Design the grip by which one hand lifts a 5.8 kg underwater vehicle out of a pool or harbour. It stands on two flat faces 100 mm apart, each the end of an 8.6 mm sleeve with an M6 screw coming up through it and standing 8 mm proud. A snatch puts 160 N upward on the middle of the grip.

Wet hands, chlorine and salt water are normal, and there is room for 60 mm above the faces. Yearly need: 300.

A wet hand wants a smooth round bar, and salt water wants 316 stainless, so this is one piece of 10 mm bar, bent twice and polished. No weld means no seam to rust. The threads and the faces on the sleeves are still crevices, where even 316 can rust, so the handle is rinsed in fresh water after every dive.

The screws settle the diameter. An M6 thread in the bar's end leaves 2 mm of wall; an 8 mm bar would leave 1 mm. The threads are 11 mm deep for the 8 mm of screw. Strength is no issue: 160 N in the middle of 100 mm gives at most 4 N m, or 41 MPa, against about 205 at yield.

The bar's centre runs 32 mm above the faces, which leaves 27 mm for fingers, and the whole handle is 37 mm tall. Bends of 15 mm radius on the centreline leave 70 mm of straight grip. Between the legs there are 90 mm. A large gloved hand is over 100 mm across, so it gets only three fingers round the bar.

The model, in FreeCAD:

```python
"""Handle."""

import math

import FreeCAD as App
import Part
from FreeCAD import Vector

HANDLE_D, HANDLE_SPAN, HANDLE_H, HANDLE_BEND, HANDLE_THREAD = 10, 100, 32, 15, 11
PITCH = {2: 0.4, 2.5: 0.45, 3: 0.5, 4: 0.7, 5: 0.8, 6: 1}


def bore(d, depth, x):
    """A blind hole that goes up from the foot at x."""
    return Part.makeCylinder(d / 2, depth, Vector(x, 0, 0))


def tapped(d, depth, x):
    """A blind thread with two more pitches of tap drill under it."""
    thread = bore(d, depth, x)
    drill = bore(d - PITCH[d], depth + 2 * PITCH[d], x)
    return thread.fuse(drill).removeSplitter()


x = HANDLE_SPAN / 2
xb = x - HANDLE_BEND
zb = HANDLE_H - HANDLE_BEND
m = HANDLE_BEND * math.sqrt(0.5)

path = Part.Wire([
    Part.LineSegment(Vector(-x, 0, 0), Vector(-x, 0, zb)).toShape(),
    Part.Arc(Vector(-x, 0, zb), Vector(-xb - m, 0, zb + m), Vector(-xb, 0, HANDLE_H)).toShape(),
    Part.LineSegment(Vector(-xb, 0, HANDLE_H), Vector(xb, 0, HANDLE_H)).toShape(),
    Part.Arc(Vector(xb, 0, HANDLE_H), Vector(xb + m, 0, zb + m), Vector(x, 0, zb)).toShape(),
    Part.LineSegment(Vector(x, 0, zb), Vector(x, 0, 0)).toShape(),
])
profile = Part.Wire([Part.Circle(Vector(-x, 0, 0), Vector(0, 0, 1), HANDLE_D / 2).toShape()])
handle = path.makePipeShell([profile], True, False)

for foot in (-x, x):
    handle = handle.cut(tapped(6, HANDLE_THREAD, foot))

result = handle
Part.show(result)
```
